- Plain bearing at the foot of a push tube that tilts a sheet lifter's frame.
- It sits in a cross hole through the tube's solid steel foot, which is 50 mm in diameter. The hole will be bored to suit the bush.
- A hardened-and-tempered steel pin, 19.9 mm in diameter, runs through it. The pin is held in two lugs 52 mm apart.
- Grease arrives from a hole in the pin, midway between the lugs.
- Load: 14.7 kN across the pin, 32 kN if the motor stalls.
- Motion: slow swings of about 110°, some 60 there and back in a shift.
- The foot must not rub on the lugs.
- 300 a year; replaceable without a new foot.

Slow swings under high load, with grease, suit phosphor bronze on steel. The bush is turned and reamed in one chucking, so bore and outside are concentric.

It is 51 mm long. That leaves 0.5 mm to each lug and lets the bush stand 0.5 mm out of the foot at each side, so bronze meets the lugs before the foot can. The length also keeps the pressure low: 14,700 / (20 x 51) = 14 MPa, and 31 MPa at stall.

The bore is 20 mm. The outside is 24.05 mm, for a press of 0.05 mm in a 24 mm hole, and the 2 mm wall takes little steel from the foot. Lead-ins of 0.5 mm at all edges start the bush in its seat and the pin in the bush. Grease spreads from the middle through the running clearance, so the bore stays plain.

CAD program (FreeCAD, mm):

```python
"""Foot bush."""

import FreeCAD as App
import Part
from FreeCAD import Vector

PIVOT_D = 20
BUSH_D = 24
PRESS_FIT = 0.05
LEAD_IN = 0.5
HINGE_GAP = 16
FOOT_GAP = 52
DRIVE_LUG_T = 20


def half_section(*points):
    """What a turned piece is revolved from: corners as (radius, z)."""
    corners = [Vector(r, 0, z) for r, z in points]
    return Part.Face(Part.makePolygon(corners + corners[:1]))


def mouths(part, d):
    """The edges at both ends of a bore."""
    return [e for e in part.Edges if isinstance(e.Curve, Part.Circle) and abs(2 * e.Curve.Radius - d) < 0.01 and e.isClosed()]


BUSH_LENGTHS = {"hinge": HINGE_GAP - 1, "rock": DRIVE_LUG_T, "foot": FOOT_GAP - 1}
length = BUSH_LENGTHS["foot"]
bore = PIVOT_D
seat = BUSH_D

inner, outer = bore / 2, (seat + PRESS_FIT) / 2
section = half_section((inner, 0), (outer - 0.5, 0), (outer, 0.5), (outer, length - 0.5), (outer - 0.5, length), (inner, length))
bush = section.revolve(Vector(0, 0, 0), Vector(0, 0, 1), 360)
bush = bush.makeChamfer(LEAD_IN, mouths(bush, bore))

result = bush
Part.show(result)
```
